Middle gear of a two-stage drive, 3:1 in each stage, between a toy's motor and its turning radar. All heights are from the motor's front face.

- It turns on a fixed 1.7 mm pin, 8 mm from the motor's axis. The pin hangs from a roof 5.4 mm up and ends 0.2 mm above the motor.
- Round the pin the roof has a pocket 3.7 mm wide and 0.5 mm deep.
- Driven by: an acetal pinion, 10 teeth, module 0.4, shift +0.3, from 1.4 to 3.1 mm.
- Drives: an acetal wheel on the motor's axis, 30 teeth, shift −0.3, from 3.4 to 5.0 mm.
- The motor's 6 mm boss is 1.2 mm high.
- Torque: 3 mN m with the radar held. Silicone grease.
- 30,000 a year.

Both neighbours are acetal. I choose PA6, because unlike plastics wear each other less than acetal on acetal.

The gear is one moulding: a 30-tooth wheel 1.6 mm wide, with a 10-tooth pinion on top. The shifts are −0.3 and +0.3, so both meshes keep the 8 mm centres. The wheel starts 1.4 mm up, 0.2 mm over the motor's boss.

Below the wheel a 3.6 mm foot stands on the motor's face and sets the height, so no washer is needed. The pinion ends at 5.1 mm. It covers the last wheel and leaves 0.3 mm of end play under the roof. The moulding gate goes on that end, where the roof's pocket gives its mark room.

The bore is 1.85 mm, for 0.15 mm of play on the pin, and leaves 0.7 mm of wall under the small teeth. With the radar held, 3 mN m at a 2 mm pitch radius puts 1.5 N on a tooth, about 10 MPa.

The model, in FreeCAD:

```python
"""Cluster gear. A wheel and a pinion in one; its foot stands on the motor's front face."""

import math
import FreeCAD as App
import Part
from FreeCAD import Vector

PLAY = 0.2  # between mouldings that locate each other
MOTOR_BOSS_H = 1.2
MODULE, PRESSURE_ANGLE, PINION_TEETH, WHEEL_TEETH, SHIFT = 0.4, 20, 10, 30, 0.3
PINION_THINNING, WHEEL_THINNING = 0.03, 0.07  # together the backlash
GEAR_W, GEAR_GAP = 1.6, 0.4
GEAR_PIN_D, GEAR_PLAY, CLUSTER_FOOT_D, CLUSTER_END_PLAY = 1.7, 0.15, 3.6, 0.3
FIRST_STAGE = MOTOR_BOSS_H + PLAY
SECOND_STAGE = FIRST_STAGE + GEAR_W + GEAR_GAP
GEAR_ROOM = SECOND_STAGE + GEAR_W + GEAR_GAP


def polar(radius, angle):
    return Vector(radius * math.cos(angle), radius * math.sin(angle), 0)


def gear(teeth, shift, thinning):
    """The outline of an involute spur gear, with a tooth on +x."""
    pitch, pressure = MODULE * teeth / 2, math.radians(PRESSURE_ANGLE)
    base, root, tip = pitch * math.cos(pressure), pitch + MODULE * (shift - 1.25), pitch + MODULE * (shift + 1)
    half = (MODULE * (math.pi / 2 + 2 * shift * math.tan(pressure)) - thinning) / (2 * pitch) + math.tan(pressure) - pressure
    rolls = [k / 4 * math.sqrt((tip / base) ** 2 - 1) for k in range(5)]
    flank = [polar(base * math.hypot(1, roll), half - roll + math.atan(roll)) for roll in rolls]
    mirrored = [Vector(p.x, -p.y, 0) for p in flank]
    left, right = Part.BSplineCurve(), Part.BSplineCurve()
    left.interpolate(flank)
    right.interpolate(mirrored)
    step = 2 * math.pi / teeth
    tooth = [
        Part.LineSegment(polar(root, -half), mirrored[0]).toShape(),
        right.toShape(),
        Part.LineSegment(mirrored[-1], flank[-1]).toShape(),
        left.toShape(),
        Part.LineSegment(flank[0], polar(root, half)).toShape(),
        Part.Arc(polar(root, half), polar(root, step / 2), polar(root, step - half)).toShape(),
    ]
    outline = [e.rotated(Vector(0, 0, 0), Vector(0, 0, 1), 360 * i / teeth) for i in range(teeth) for e in tooth]
    return Part.Face(Part.Wire(outline))


def pinion():
    return gear(PINION_TEETH, SHIFT, PINION_THINNING)


def gear_wheel():
    return gear(WHEEL_TEETH, -SHIFT, WHEEL_THINNING)


large = gear_wheel().translated(Vector(0, 0, FIRST_STAGE)).extrude(Vector(0, 0, GEAR_W))
small = pinion().translated(Vector(0, 0, FIRST_STAGE + GEAR_W)).extrude(
    Vector(0, 0, GEAR_ROOM - CLUSTER_END_PLAY - FIRST_STAGE - GEAR_W)
)
foot = Part.makeCylinder(CLUSTER_FOOT_D / 2, FIRST_STAGE)
cluster = large.multiFuse([small, foot]).removeSplitter()
cluster = cluster.cut(Part.makeCylinder((GEAR_PIN_D + GEAR_PLAY) / 2, GEAR_ROOM))

result = cluster
Part.show(result)
```
